This part carries a wafer pod 70 mm to a chip tool. Datum: midway between four guide blocks, on their tops; y toward the tool.

- **Guide blocks:** at x ±60, y ±30 mm, each with M3 threads at ±10 × ±7.5 mm.
- **Risers:** on top at x ±80 mm, 10 mm wide, with M5 threads at y ±38 mm.
- **Drive:** a cylinder at x 0, 3 mm up. Its joint, 22 mm across, reaches back to y −27 mm. A lug 34 mm wide bears on this part at y −15 mm and laps over its top, with M4 screws at x ±10, y −6 mm.
- **Stops:** round faces of 9 mm at x −45 mm, 4.5 mm up, at y −53 and 135 mm.
- **Sensor flag:** on top, M3 at x 85 and 93, y 59 mm.
- **Load:** 90 N pod; 280 N away from the tool, 291 mm up.
- **Room:** x ±99 mm.
- **Quantity:** 400 a year.

Four guide blocks, two risers, the drive and both stops meet here, so I use one flat plate of 6061, milled and faced on both sides. Blocks and risers then get true seats without shims. It is anodised.

The stop faces stand 188 mm apart. A plate 118 mm long leaves the 70 mm stroke between them. At 9 mm thick, its edge meets the full height of a stop's face.

The cylinder's joint lies from 8 mm below the plate's underside to 14 mm above it, right through the plate's level. A notch 48 mm wide and 38 mm deep lets it in, and its end wall takes the lug's push directly. Behind the notch 80 mm of plate still joins the two sides.

The 280 N acts 288 mm above the cylinder's axis. With the blocks 60 mm apart, that loads each pair with 280 × 288/60 = 1,340 N, or 670 N a block, shared by four M3 screws. The risers' M5 screws are countersunk from below.

CAD program (FreeCAD, mm):

```python
"""Dock carriage. The brief's datum lies at x 0, y -261, z 0 here; the axes point the same way."""

import FreeCAD as App
import Part
from FreeCAD import Vector

SIDES = (-1, 1)
CLEAR = {3: 3.4, 4: 4.5, 5: 5.5, 6: 6.6, 8: 9}  # ISO 273 medium
SUNK_HEAD = 2.24  # ISO 10642 head, in thread diameters
CORNER_R = 3  # outside corners of milled plates
GUIDE_HOLES = [(a * 10, b * 7.5) for a in SIDES for b in SIDES]
FLAG_HOLES = [(13, 0), (21, 0)]
FLAG_OFF = 8
DOCK_RAIL_X = 60
DOCK_GUIDE_Y = (-291, -231)
CARRIAGE, CARRIAGE_T = (98, -314, -196), 9
CARRIAGE_NOTCH = (24, -276, 6.5)  # takes the floating joint and the lug
DOCK_FLAG = (CARRIAGE[0] + FLAG_OFF, CARRIAGE[2] - 6)
DOCK_LEG_X = 80
DOCK_LEG_Y = -261
DOCK_LEG_SCREW = 38
DOCK_LEG_SCREWS = [(a * DOCK_LEG_X, DOCK_LEG_Y + b * DOCK_LEG_SCREW) for a in SIDES for b in SIDES]
LUG_SCREWS = [(s * 10, 9) for s in SIDES]


def drill(points, d, depth):
    return [Part.makeCylinder(d / 2, depth, Vector(x, y, 0)) for x, y in points]


def clear(points, m, depth):
    return drill(points, CLEAR[m], depth)


def sink(points, m, depth):
    """Clearance holes, countersunk for ISO 10642."""
    head_r = SUNK_HEAD * m / 2
    return [
        hole.fuse(Part.makeCone(head_r, 0, head_r, Vector(x, y, 0)))
        for hole, (x, y) in zip(clear(points, m, depth), points)
    ]


DOCK_GUIDES = [(s * DOCK_RAIL_X, y) for y in DOCK_GUIDE_Y for s in SIDES]


def make_dock_carriage():
    half, front, back = CARRIAGE
    notch_x, notch_y, notch_r = CARRIAGE_NOTCH

    carriage = Part.makeBox(2 * half, back - front, CARRIAGE_T, Vector(-half, front, 0))
    carriage = carriage.cut(Part.makeBox(2 * notch_x, notch_y - front, CARRIAGE_T, Vector(-notch_x, front, 0)))

    # upright edges are the only ones centred at half the thickness
    upright = [e for e in carriage.Edges if abs(e.CenterOfMass.z - CARRIAGE_T / 2) < 1e-4]
    carriage = carriage.makeFillet(CORNER_R, [e for e in upright if abs(e.CenterOfMass.y - notch_y) > 1e-4])
    inner = [
        e for e in carriage.Edges
        if abs(e.CenterOfMass.z - CARRIAGE_T / 2) < 1e-4 and abs(e.CenterOfMass.y - notch_y) < 1e-4
    ]
    carriage = carriage.makeFillet(notch_r, inner)

    holes = clear([(x + u, y + v) for x, y in DOCK_GUIDES for u, v in GUIDE_HOLES], 3, CARRIAGE_T)
    holes += sink(DOCK_LEG_SCREWS, 5, CARRIAGE_T)
    holes += drill([(DOCK_FLAG[0] - u, DOCK_FLAG[1] + v) for u, v in FLAG_HOLES], 3, CARRIAGE_T)
    holes += drill([(x, notch_y + y) for x, y in LUG_SCREWS], 4, CARRIAGE_T)
    return carriage.cut(holes)


result = make_dock_carriage()
Part.show(result)
```
